- Holds a 10 kg battery down on the deck of a floor robot, also if the robot is turned over. Stops ahead of and behind the battery already hold it that way.
- Datum: the battery's centre, on the deck's top face.
- The battery is 260 wide, 170 long and 210 high, and stands on a 3 mm mat.
- Two terminals, 18 across, rise from its top at 52 to the rear and 70 each side. Nothing metal may come near them.
- The deck has an M5 nut at 147 each side.
- Foam pads, 6 thick, go between part and battery near both top edges, to be squeezed by about 1.8.
- Load: 100 N upward. Dealers take the battery out from above.
- 1,000 a year.

A webbing strap would be lighter, but it stretches and its buckle could swing onto a terminal. I bend a stiff bridge from 2 mm S235 that keeps its shape when it is lifted off.

It is 40 wide and runs across the middle, so its steel stays 23 from the terminals. Inside, the steel is 264.4 wide; with a 1 mm sleeve on it, 1.2 stay clear of the battery on each side. The steel top's underside is 218.2 above the deck. Under the sleeve that leaves the pads 4.2, which sets their squeeze: both feet are screwed down hard, with no torque to judge.

Turned over, each pad carries 50 N some 19 from its leg, which gives about 36 MPa in the top. At the feet the screws sit 14 from the leg, for 26 MPa. The 26 mm feet leave room for a screwdriver beside the battery. It is laser-cut, deburred so that no edge cuts the sleeve, bent at four places and zinc-plated. Then the sleeve is slid on over one foot and shrunk, and the pads are stuck to it.

The sleeve is there for the battery change: the 23 hold only while the strap is screwed down. Once loose, bare steel could slide back onto both terminals at once and short the battery. So top and legs wear a shrunk-on insulating sleeve, 1 thick. Only the feet stay bare. Neither can span the 122 between the terminals, and the two are 264 apart, while the terminals' outer edges are only 158 apart. The model below is the steel alone, with room for the sleeve.

CAD program (CadQuery, mm):

```python
"""Battery strap."""

import cadquery as cq

SIDES = (-1, 1)  # left, right
SHEET = 2
DECK_Z = 160
SEAL_T = 6
BATTERY_SIZE = (170, 260, 210)
MAT_T = 3
STRAP_W = 40
STRAP_FOOT = 26
PAD_SQUEEZE = 1.8
SLEEVE_T = 1  # insulating sleeve, shrunk on top and legs; it isn't drawn

STRAP_SCREWS = [(0, side * (BATTERY_SIZE[1] / 2 + STRAP_FOOT - 9)) for side in SIDES]
BATTERY_TOP = DECK_Z + MAT_T + BATTERY_SIZE[2]

half, top = BATTERY_SIZE[1] / 2 + 2.2, BATTERY_TOP - DECK_Z + SEAL_T - PAD_SQUEEZE + SLEEVE_T
inner = SHEET  # bend radii
outer = inner + SHEET

strap = (
    cq.Workplane("YZ")
    .moveTo(0, top)
    .lineTo(half - inner, top)
    .tangentArcPoint((half, top - inner), relative=False)
    .lineTo(half, outer)
    .tangentArcPoint((half + outer, 0), relative=False)
    .lineTo(half + STRAP_FOOT, 0)
    .lineTo(half + STRAP_FOOT, SHEET)
    .lineTo(half + outer, SHEET)
    .tangentArcPoint((half + SHEET, outer), relative=False)
    .lineTo(half + SHEET, top - inner)
    .tangentArcPoint((half - inner, top + SHEET), relative=False)
    .lineTo(0, top + SHEET)
    .close()
    .extrude(STRAP_W / 2, both=True)
    .mirror("XZ", union=True)
)

screw_holes = cq.Workplane("XY").pushPoints(STRAP_SCREWS).circle(5.5 / 2).extrude(SHEET)

result = strap.cut(screw_holes)
```
